Design the piece that carries an encoder's glass disc on the tail of a motor shaft, at up to 4,500 rpm and about 90 °C.

The tail tapers 1:10. Measure rearward from where it is 8.0 mm in diameter: it ends at 6.2 and has an M3 thread in its end. The rear bracket's face lies at −0.5. The disc is 33 mm in diameter and 1 mm thick, with a 10 mm bore; its front face belongs at 7.2. A circuit board starts at 9.7, with an 8 mm hole on the axis.

The disc must run true within 0.005 mm. It will be nudged into place under a camera on the turning shaft and then glued, so give it room to move. A light source stands beside the hub, no nearer the axis than 10.6 mm. The hub must come off and go back without play. Volume is 60,000 a year.

No ordinary bore fit would place the disc within 0.005 mm, so the hub only has to sit without play; the camera does the centring. A bore with the tail's own 1:10 taper, drawn on by an M3 screw, has no play. But so slim a taper holds itself: at a friction of 0.15, freeing it takes about half the pull that seated it, (0.15 − 0.05) / (0.15 + 0.05), and with a plain 3.4 mm hole for the screw the hub would offer no hold for that which spares the glass. So the screw's hole in the end wall is drilled 3.3 mm and tapped M4. The M3 screw still passes, and an M4 screw, turned in against an M3 grub screw in the tail, pushes the hub off.

The bore's floor stays 0.5 mm clear of the shaft's end, so the taper seats first. A 2 mm end wall takes the screw, whose head fits into the board's opening.

The disc lies on a 20 mm flange, 1.5 mm thick, which gives glue area and still clears the light source. Its spigot is 9.7 mm in the 10 mm bore, so the disc can shift 0.15 mm any way.

All of it is round, so it is turned from 6061-T6 bar, with the disc's seat cut last in a collet. The body is 13 mm in diameter and the whole 8.5 mm long, starting 0.7 mm behind the bracket.

The part in OpenSCAD (millimetres):

```openscad
/*
Disc hub. Its screw draws it onto the tail's taper. The disc floats on the spigot until it is centred and bonded.

The solid's z = 0 is the hub's front end, 0.2 behind where the tail is 8.0 in diameter, and z runs rearward.
Sizes that end in _AT count from the motor's mounting face, 55 ahead of where the tail is 8.0.
*/

$fn = 96;

JACK_DRILL = 3.3;  // tapped M4 to push the hub off, and the M3 screw still passes; the thread isn't drawn
LEAD_IN = 0.3;
TAIL_D = 8;
TAIL_TAPER = 1 / 10;
TAPER_AT = 55;
TAIL_END_AT = 61.2;
DISC_BORE = 10;
DISC_AT = 62.2;
DISC_FLOAT = 0.15;
DISC_HUB_D = 13;
DISC_HUB_AT = 55.2;
DISC_HUB_L = 8.5;
DISC_HUB_DRAW = 0.5;
DISC_SEAT_D = 20;
DISC_SEAT_T = 1.5;

// A solid of revolution through (diameter, z) corners.
module turned(profile) {
    rotate_extrude()
        polygon([for (p = profile) [p[0] / 2, p[1]]]);
}

// The diameter of the tail's taper, which centres the disc's hub without play.
function taper_d(z) = TAIL_D - TAIL_TAPER * (z - TAPER_AT);

function disc_hub_profile() =
    let (seat = DISC_AT - DISC_HUB_AT, c = LEAD_IN, spigot = DISC_BORE - 2 * DISC_FLOAT)
    [
        [DISC_HUB_D - 2 * c, 0],
        [DISC_HUB_D, c],
        [DISC_HUB_D, seat - DISC_SEAT_T],
        [DISC_SEAT_D, seat - DISC_SEAT_T],
        [DISC_SEAT_D, seat],
        [spigot, seat],
        [spigot, DISC_HUB_L - c],
        [spigot - 2 * c, DISC_HUB_L]
    ];

// (diameter, z) of the taper, from a floor that stays clear of the shaft's end to its mouth.
function disc_hub_bore() =
    let (c = LEAD_IN, floor_z = TAIL_END_AT + DISC_HUB_DRAW - DISC_HUB_AT)
    [
        [taper_d(DISC_HUB_AT + floor_z), floor_z],
        [taper_d(DISC_HUB_AT + c), c],
        [taper_d(DISC_HUB_AT + c) + 2 * c, 0]
    ];

bore = disc_hub_bore();

turned(concat(
    disc_hub_profile(),
    [[JACK_DRILL, DISC_HUB_L], [JACK_DRILL, bore[0][1]]],
    bore
));
```
